- Winds one of the two opposed cords of a robot finger joint, and lets a person take up slack by hand in small steps. 16 per hand, 1,600 a year.
- Datum: the servo horn's face; z outward along the shaft, mm.
- Under it: a ratchet disc, 18 across, top face at z 4.1, with 48 one-way face teeth, 0.3 high, from radius 7.2 to 8.9.
- On the axis: an M2 screw with a 5 mm wave washer clamps it down. Eased by a turn, the washer still presses.
- Outer support: a 4x8x3 bearing from z 6.9 to 9.9, turning on a fixed 4 mm peg. A fixed strip stands at z 10.8.
- Cord: 0.4 mm, arrives at z 5.5, several turns. The other cord winds on an 8 mm core, and both must move alike.
- Pull: 44 N steady, 192 N at most.

Both cords must move alike, so this core is 8 mm too. One tooth of 48 then takes up 2π x 4.2 / 48 = 0.55 mm of cord, fine enough to tension by feel.

Matching teeth hang from the underside. Their upright faces hold the cord's pull, and their slopes let the spool click forward when the screw is eased. Above the cord's groove the rim widens to an 18 mm thumbwheel with 20 flutes for a fingertip. The bearing sits inside that wheel, which saves height: the spool ends at z 9.8, a millimetre short of the strip.

The cord goes up through a 1 mm hole to a single knot in the wheel. One knot is enough, because the turns on the core take the pull.

The groove would need slides in a mould, so I print it, even at 1,600 a year: solid PLA in fine layers, standing on its wheel, which puts the small teeth on top where they come out cleanest. The rim under the teeth then hangs 5 mm out over the groove, and the washer's floor 1.5 mm over its pocket, so both are printed on support, which is picked out afterwards.

CAD program (CadQuery, mm):

```python
"""Top spool. The screw clamps it on the ratchet. With the screw eased by a turn, the wave washer still presses it into the teeth, and a fingertip clicks it on to take up slack."""

import cadquery as cq

SLIP = 0.1  # a printed hole or key that a part slides into by hand
PRESS = 0.04  # interference in printed plastic: 0.5% strain on the 8 mm bearing. It takes up play; a shoulder stops the bearing inward, and the fixed strip, 0.9 away, outward
ANCHOR_HOLE = 1
SMALL_BEARING = (4, 8, 3)
CORE_D = 8
WHEEL_D = 18
STACK = {"flange": 1.5, "ratchet": 2.7, "floor": 4.1, "rim": 5, "washer": 5.1, "wheel": 6.8, "bearing": 6.9, "top": 9.8}
CORD_Z, KNOT_R, FLUTES = (2.1, 5.5), 6, (20, 1.6)
RATCHET_TEETH, RATCHET_R, RATCHET_TOOTH = 48, 7.2, (0.7, 0.2, 0.3)  # face teeth from this radius to the rim: foot, land, height. A click takes up 0.55 of cord: 13 N at most
WAVE_WASHER = (2.2, 5, 0.5)  # DIN 137 M2: 0.3 thick, and it presses up to 0.9 high


def turned(profile):
    """Revolves a profile of (r, z) about z."""
    return cq.Workplane("XZ").polyline(profile).close().revolve(360, (0, 0, 0), (0, 1, 0))


def ratchet_teeth(side):
    """The ratchet's teeth stand (1), and the top spool's hang between them (-1). Their upright faces hold the top cord's pull."""
    foot, land, high = RATCHET_TOOTH
    profile = [(side * y, STACK["floor"] - high / 2 + side * z) for y, z in ((0, -high / 2), (foot, -high / 2), (land, high / 2), (0, high / 2))]
    tooth = cq.Workplane("YZ").workplane(offset=RATCHET_R).polyline(profile).close().extrude(WHEEL_D / 2 - 0.1 - RATCHET_R)
    return [tooth.rotate((0, 0, 0), (0, 0, 1), 360 * k / RATCHET_TEETH).val() for k in range(RATCHET_TEETH)]


floor, wheel, top, seat, r = STACK["floor"], STACK["wheel"], STACK["top"], (SMALL_BEARING[1] - PRESS) / 2, CORE_D / 2
rim, pocket = WHEEL_D / 2, WAVE_WASHER[1] / 2 + SLIP
spool = turned([(1.1, floor), (rim, floor), (rim, STACK["rim"]), (r, STACK["rim"]), (r, wheel - 1), (r + 1.6, wheel), (rim, wheel), (rim, top - 0.3), (rim - 0.3, top), (seat + 0.3, top), (seat, top - 0.3),
                (seat, STACK["bearing"]), (seat - 0.3, STACK["bearing"]), (pocket, STACK["bearing"] - 1.1), (pocket, STACK["washer"]), (1.1, STACK["washer"])])
flutes = (
    cq.Workplane("XY", origin=(0, 0, wheel))
    .polarArray(rim, 180 / FLUTES[0], 360, FLUTES[0])
    .circle(FLUTES[1] / 2)
    .extrude(top - wheel)
)
spool = spool.cut(flutes).union(cq.Workplane("XY").newObject(ratchet_teeth(-1)))
spool = (
    spool.copyWorkplane(cq.Workplane("XY", origin=(0, 0, top)))
    .pushPoints([(KNOT_R, 0)])
    .cboreHole(ANCHOR_HOLE, 2, 1.6, depth=top - CORD_Z[1])  # pocket for a single knot: the turns on the core take the pull
)

result = spool
```
